A square tube slides up and down a fixed aluminium mast and carries a welding torch. This guide strip fills the gap on one face and takes up wear. Datum: foot of the mast's face, on the tube's centre line; y across, z up, with the tube at its lowest, in mm.

- Gap between mast and tube: 2.0. Tube 44 wide inside; mast 153.5 high.
- Four M3 screws in the tube press on the strip at y ±18, z 10 and 107, with up to 200 N each.
- The strip rises 40 with the tube, carried by a cross bar and its guides that pass through it: y −16.5 to 16.9, z 59 to a sloping top, 94.6 at the left and 100.5 at the right.
- A fixed nut stands through the strip's plane: y ±10.6, z 143.5 to 150.5.
- Greased, dusty. 400 yearly.

Bronze runs on hard-anodised aluminium with little grease. Rolled strip of 1.5 mm fits the 2.0 gap and leaves 0.5 for the tube's scatter, which the screws take up. Its rolled faces run as they are, so laser cutting the outline and taking off its burr, which would score the mast, are all the work.

The strip is as tall as the mast and 43.4 wide, 0.3 short of the tube's wall on each side. Its window follows the cross bar's guides with 0.3 all round, sloping top included, so they lift it without wedging it.

The fixed nut would hit the strip as it rises. A notch 21.8 wide therefore runs from the top edge down to z 102.9, which is 40 below the nut with 0.6 to spare. About 3 mm remains between notch and window. The upper screws press on the arms beside the notch, each 10.8 wide.

The part in OpenSCAD (millimetres):

```openscad
// Mast gib, the guide strip, drawn flat: x here is the brief's y, y is its z, and the thickness runs along z, away from the mast. It stands level with the mast's foot until the cross bar's guides pass through it and carry it.

$fn = 96;

COLUMN = 50;
COLUMN_H = 163;
COLUMN_WALL = 3;
HEIGHT_TRAVEL = 40;
BORE = COLUMN / 2 - COLUMN_WALL;
TOP_PLUG = 9;
SLIDE_RISE = 77;
SLIDE_W = 30;
SLIDE_H = 32;
GIB_T = 1.5;
GIB_PLAY = 0.03;
GIB_ROOM = 0.3;
MAST_H = COLUMN_H - TOP_PLUG - 0.5;
MAST_WINDOW = [34, 56.5, 140.5, 3.3];  // the cross slide's way: width, from, to, radius
HEIGHT_NUT = [12, 20, 7, 2.2];  // length, width, height, radius; it floats in the mast and finds the screw's line
NUT_FLOAT = 0.6;
HEIGHT_NUT_Z = (MAST_WINDOW[2] + MAST_H) / 2;
SILL_T = 2;
WEDGE_T = 4.5;
WEDGE_ANGLE = 10;
WINDOW_Y = [-SLIDE_W / 2 - GIB_T, SLIDE_W / 2 + GIB_T + 0.4];  // the slide's way through the column
eps = 0.01;

// Rounds the outer corners of a profile by r.
module round_outer(r) {
    offset(r = r) offset(delta = -r) children();
}

// Rounds the inner corners of a profile by r.
module round_inner(r) {
    offset(r = -r) offset(delta = r) children();
}

NUT_POCKET_W = HEIGHT_NUT[1] + 2 * NUT_FLOAT;

// The wedge's thickness there.
function wedge_top(y) = WEDGE_T + y * tan(WEDGE_ANGLE);

// y, z corners of the opening round the cross slide and its gibs; its roof slopes with the wedge.
function guide_window(room = 0) =
    let (
        low = WINDOW_Y[0] - room,
        high = WINDOW_Y[1] + room,
        sill = SLIDE_RISE - SLIDE_H / 2 - SILL_T - room,
        roof = SLIDE_RISE + SLIDE_H / 2 + GIB_PLAY + room
    )
    [[low, sill], [high, sill], [high, roof + wedge_top(high)], [low, roof + wedge_top(low)]];

GIB_HALF = BORE - GIB_ROOM;
NOTCH_HALF = NUT_POCKET_W / 2 + GIB_ROOM;  // it passes the height nut
NOTCH_LOW = HEIGHT_NUT_Z - HEIGHT_NUT[2] / 2 - HEIGHT_TRAVEL - 2 * GIB_ROOM;
MAST_GIB = [
    [-GIB_HALF, 0], [GIB_HALF, 0],
    [GIB_HALF, MAST_H], [NOTCH_HALF, MAST_H],
    [NOTCH_HALF, NOTCH_LOW], [-NOTCH_HALF, NOTCH_LOW],
    [-NOTCH_HALF, MAST_H], [-GIB_HALF, MAST_H]
];
MAST_GIB_WINDOW = guide_window(GIB_ROOM);

difference() {
    linear_extrude(GIB_T)
        round_outer(2) round_inner(1) polygon(MAST_GIB);
    translate([0, 0, -eps])
        linear_extrude(GIB_T + 2 * eps)
            round_outer(1) polygon(MAST_GIB_WINDOW);
}
```
